An electrician opens this door a few times a year to reach the drives in a robot's control cabinet. It hangs on the outside of the cabinet's flat front.

Take the middle of the doorway as datum, x to the right.
- The doorway is 338 wide and 356 high.
- The cabinet's front ends at x = 180 on the right and x = -190 on the left, 204 above and 232 below. It is flat down to 212 below, and from there it rounds into the floor.
- Two corner hinges on the right take M4 screws at x = 157, at heights of 121 and 151 above the middle and the same below.
- A quarter-turn latch with a 22 mm thread sits at x = -141, level with the middle.
- An earth wire needs an M4 stud near the lower right corner.

No load but its own weight. We build 150 cabinets a year.

The door has to cover an opening in a flat front, with little room on the hinge side. A flat sheet that laps the opening from outside does this without folded edges, so I cut it by laser from 2 mm DC01.

It measures 356 x 380 with corners of 6, and its middle lies 5 mm left of the doorway's. It laps the opening by 14 mm on the latch side and 12 mm above and below, but only 4 mm at the hinges. That leaves 7 mm to the cabinet's corner, where the hinges wrap round.

The four hinge holes are 4.5 across for M4, and the latch has a plain 22.3 hole. The earth stud has its own 4.5 hole, low on the hinge side, where the wire moves least as the door swings.

The model, in CadQuery:

```python
"""Door, seen from outside with y up; z = 0 is the face that lies on the cabinet.

The origin is the door's own middle, 5 left of the doorway's. The places below are given in the robot's x and height, where the doorway's middle is at (-635, 554)."""

import cadquery as cq

CLEAR = {3: 3.4, 4: 4.5, 5: 5.5, 6: 6.6, 8: 9, 10: 11, 12: 13.5}
CABINET_T = 2
DOOR_X = -640
DOOR_Z = 554
DOOR_W = 356
DOOR_H = 380
HINGE_X = -478
HINGE_Z = (418, 690)
HINGE_SCREWS = (-15, 15)
LATCH_X = -776
DOOR_EARTH = (-520, 396)

door = (
    cq.Workplane("XY")
    .box(DOOR_W, DOOR_H, CABINET_T, centered=(True, True, False))
    .edges("|Z")
    .fillet(6)
    .faces(">Z")
    .workplane(origin=(-DOOR_X, -DOOR_Z, 0))
    .pushPoints([DOOR_EARTH, *[(HINGE_X, z + dz) for z in HINGE_Z for dz in HINGE_SCREWS]])
    .hole(CLEAR[4])
    .pushPoints([(LATCH_X, DOOR_Z)])
    .hole(2 * 11.15)
)

result = door
```
